- Sits between two flexure strips at the root of a robot's wing and holds them apart. The distance between their films is the crank that turns a push into a sweep.
- A push of 0.67 mm in all should sweep the wing through 90 degrees.
- The rear strip is 0.255 mm thick, the front one 0.235, each with its film in the middle.
- Both offer a bonding face 0.33 mm long and 1.2 high, with free-bending film directly inboard.
- The rear strip runs on outboard and carries the wing's hinge on its front face, right from the end of that bonding face.
- Sheet adhesive, 0.0125 mm thick, goes on each side.
- Force: 0.2 N along the front film, reversing at 280 Hz.
- Quantity: 40 a year.

Thickness decides everything here. A sweep of 90 degrees is 1.57 radians, so the crank must be 0.67 / 1.57 = 0.43 mm from film to film. Half of each strip takes 0.245 mm of that and two glue lines take 0.025. The spacer gets the remaining 0.16 mm.

In outline it fills the bonding face, 0.33 x 1.2 mm. Any longer inboard, it would foul the bending film; any smaller, it would waste glue area. The push puts 0.2 / 0.40 = 0.5 MPa of shear on the bond, and about 3 MPa of peel at the edge of the rear one.

Phenolic laminate is stiff enough and comes as flat sheet. Its two ends are cut first, as slots in that sheet: a cut there through the finished stack would sever the bending films inboard and the rear strip outboard. Dowels line the slots up with the strips. The piece stays in that sheet, held at its top and bottom, until both strips have been pressed onto it, and one laser cut then trims the top and bottom edges of all the layers together.

The model, in CadQuery:

```python
"""Spacer. Sets the crank's length between the two strips.

Drawn lying flat: x runs outboard from its inboard end, y is its height and z its thickness.
"""

import cadquery as cq

FRAME_T = 0.16
LINK_H = 1.2
STROKE_GAP = 1.2
SPACER_T = FRAME_T
HEEL = 0.93
CRANK_X = STROKE_GAP / 2  # from the middle of the rear strip's free film to the spacer's inboard end
LINK_L = HEEL - CRANK_X

result = cq.Workplane("XY").box(LINK_L, LINK_H, SPACER_T, centered=(False, True, False))
```
